Air cylinder housing for a small paste valve, 1,800 a year. Heights are from the shoulder where it sits on the paste body below.

Inside runs a stepped piston with O-rings, lifting 1.5 mm: a small land for an 8 mm bore, at 3.5 to 8.5 when down, and a large one for a 16 mm bore, at 18.5 to 23. Air at up to 0.6 MPa enters between them by an M5 fitting at the front, with 3.5 mm of thread and an 8 mm hexagon on a gasket. A 3 mm needle passes out below.

The paste body has a 10 mm socket, 9 mm deep down to a loose guide that you must hold in place. An M4 set screw reaches in from the front 4 mm below the shoulder, and must also fix the angle. A cap with an M18 × 1 thread, 6 mm long, closes the top at height 36 over a return spring. Any paste creeping up the needle must not reach the air side. Valves stand at 24.5 mm pitch.

Both piston lands share one rod, so their bores must be in line. The barrel is turned from 6061 bar with both bores cut in the same set-up, then black anodised so the O-rings run on a hard surface.

The outside is 21 mm, which leaves 3.5 mm to the next valve. The 16 mm bore runs from 17 to 27 mm and the 8 mm bore from 2 to 9.5, so the lowered piston clears both floors by 1.5 mm and the needle alone finds the seat. A 30° cone leads the small O-ring in.

Between the bores is a 12 mm air room. With flats 19 mm apart, its wall is 3.5 mm, the full thread of the fitting, and the flat seals the gasket. At the thinnest place, 1.5 mm, 0.6 MPa gives 0.6 × 8/1.5 = 3.2 MPa.

A 9.97 mm nose holds the guide down; a flat on it takes the set screw and fixes the angle. One 1.5 mm hole under the small land lets stray paste out, and another vents the spring room.

The model, in CadQuery:

```python
"""Barrel. Air cylinder of the valve; its nose holds the needle guide down.

z runs from the underside of the paste body, so the shoulder lies at z = 34."""

import math
import cadquery as cq

SIDES = (-1, 1)
LEAD_IN = 0.5
BODY_L = 34
GUIDE_Z = 21
GUIDE_L = 4
BARREL_D, BARREL_Z1, ROD_BORE, PISTON_BORE, ROD_BORE_Z, PISTON_BORE_Z, AIR_ROOM, AIR_PORT_Z = 21, 70, 8, 16, (36, 43.5), (51, 61), 12, 47.5
WEEP_D = 1.5
WEEP_Z = (36.9, 61.9)
FINE_PITCH = 1
THREAD_RUN = 1.2
ROD_BORE_ANGLE = 30
NOSE_D, NOSE_PLAY, NOSE_FLAT, NOSE_SCREW_Z = 10, 0.03, 4, 30  # a set screw on the flat of the barrel's nose holds it, with the air port to the front
BARREL_FLATS = (19, 42, 53)
CAP_THREAD = (18, 64, BARREL_Z1)
NEEDLE_D = 3


def flats(size, z0, z1, sides=SIDES):
    """Flats on the front and the rear of a round piece."""
    return (
        cq.Workplane("XY", origin=(0, 0, z0))
        .pushPoints([(0, s * size * 3 / 4) for s in sides])
        .rect(2 * size, size / 2)
        .extrude(z1 - z0)
    )


BARREL_R = BARREL_D / 2
NEEDLE_BORE = NEEDLE_D + 0.2


def socket(thread, downward, core_to):
    """A fine female thread from its mouth, and the core hole under it."""
    d, z0, z1 = thread
    mouth, end = (z0, z1 + THREAD_RUN) if downward else (z1, z0 - THREAD_RUN)
    return [(d / 2, mouth), (d / 2, end), (d / 2 - FINE_PITCH / 2, end), (d / 2 - FINE_PITCH / 2, core_to)]


NOSE_Z = GUIDE_Z + GUIDE_L
NOSE_R = (NOSE_D - NOSE_PLAY) / 2
BARREL_OUTSIDE = [(NOSE_R - 0.3, NOSE_Z), (NOSE_R, NOSE_Z + 0.3), (NOSE_R, BODY_L), (BARREL_R - LEAD_IN, BODY_L), (BARREL_R, BODY_L + LEAD_IN), (BARREL_R, BARREL_Z1)]
NOSE_FLATS, ROD_CONE = (2 * NOSE_FLAT, NOSE_SCREW_Z - 2.1, NOSE_SCREW_Z + 2.1), math.tan(math.radians(ROD_BORE_ANGLE))

z0, z1 = PISTON_BORE_Z
profile = [
    *BARREL_OUTSIDE,
    *socket(CAP_THREAD, False, z1),
    (PISTON_BORE / 2 + 0.3, z1),
    (PISTON_BORE / 2, z1 - 0.8),
    (PISTON_BORE / 2, z0),
    (AIR_ROOM / 2, z0),
    (AIR_ROOM / 2, ROD_BORE_Z[1] + (AIR_ROOM - ROD_BORE) / 2 / ROD_CONE),
    (ROD_BORE / 2, ROD_BORE_Z[1]),
    (ROD_BORE / 2, ROD_BORE_Z[0]),
    (NEEDLE_BORE / 2, ROD_BORE_Z[0]),
    (NEEDLE_BORE / 2, NOSE_Z),
]

# M5 air port
air_port = cq.Workplane("XZ").center(0, AIR_PORT_Z).circle(5 / 2).extrude(BARREL_D)
# weep hole, and vent of the spring room
weep_holes = cq.Workplane("XZ").pushPoints([(0, z) for z in WEEP_Z]).circle(WEEP_D / 2).extrude(-BARREL_D)

barrel = (
    cq.Workplane("XZ")
    .polyline(profile)
    .close()
    .revolve(360, (0, 0, 0), (0, 1, 0))
    .cut(flats(*BARREL_FLATS))
    .cut(flats(*NOSE_FLATS, sides=[-1]))
    .cut(air_port)
    .cut(weep_holes)
)

result = barrel
```
